The rotor of a permanent-magnet servo motor is built from two short steel bodies, set one behind the other and turned by 7.5 degrees. Design that body.
- It sits on a plain shaft seat of 22.05 mm and carries half the peak torque, 5.25 N m.
- Eight magnets are bonded round it, each 15 mm long, spanning 41 degrees, with an inner radius of 28 mm. They must stand evenly.
- It closes the magnetic circuit between neighbouring magnets.
- Top speed is 3,000 r/min; low mass and inertia are wanted.
- Needed: 16,000 a year, all alike.

The field turns with the rotor, so the flux in this body is nearly steady and solid steel will do. At 16,000 a year a pressed and sintered part suits: every feature runs along the axis, 15 mm long, and comes straight out of the die.

Eight ribs, 1.5 mm wide and 0.8 mm high, stand in the 4 degree gaps and space the magnets without a fixture.

Eight 7 mm holes on a 39 mm circle take out about 32 g. They lie behind the middles of the magnets, where the flux splits to both sides and the ring carries least. They leave 5 mm of steel under the magnets and 5 mm round the bore.

The bore is reamed to 22 mm and chamfered at both ends for pressing. Friction carries the torque without a key: 5 MPa at a friction of 0.1 already gives 5.3 N m.

The model, in OpenSCAD:

```openscad
// Rotor core.

$fn = 96;
eps = 0.01;

LEAD_IN = 0.5;
POLES = 8;
CORE_D = 56;
CORE_L = 15;
CORE_BORE = 22;
CORE_HOLE_D = 7;
CORE_HOLE_PCD = 39;
CORE_RIB_W = 1.5;
CORE_RIB_H = 0.8;

// A through bore from z = 0 with a lead-in at each end.
module chamfered_bore(diameter, length) {
    r = diameter / 2;
    rotate_extrude()
        polygon([
            [0, -eps],
            [r + LEAD_IN + eps, -eps],
            [r, LEAD_IN],
            [r, length - LEAD_IN],
            [r + LEAD_IN + eps, length + eps],
            [0, length + eps]
        ]);
}

module core_outline() {
    circle(d = CORE_D);
    for (i = [0 : POLES - 1])  // ribs that space the magnets
        rotate((i + 0.5) * 360 / POLES)
            translate([CORE_D / 2, 0])
                square([2 * CORE_RIB_H, CORE_RIB_W], center = true);
}

module core() {
    difference() {
        linear_extrude(CORE_L)
            core_outline();
        for (i = [0 : POLES - 1])
            rotate(i * 360 / POLES)
                translate([CORE_HOLE_PCD / 2, 0, -eps])
                    cylinder(d = CORE_HOLE_D, h = CORE_L + 2 * eps);
        chamfered_bore(CORE_BORE, CORE_L);
    }
}

core();
```
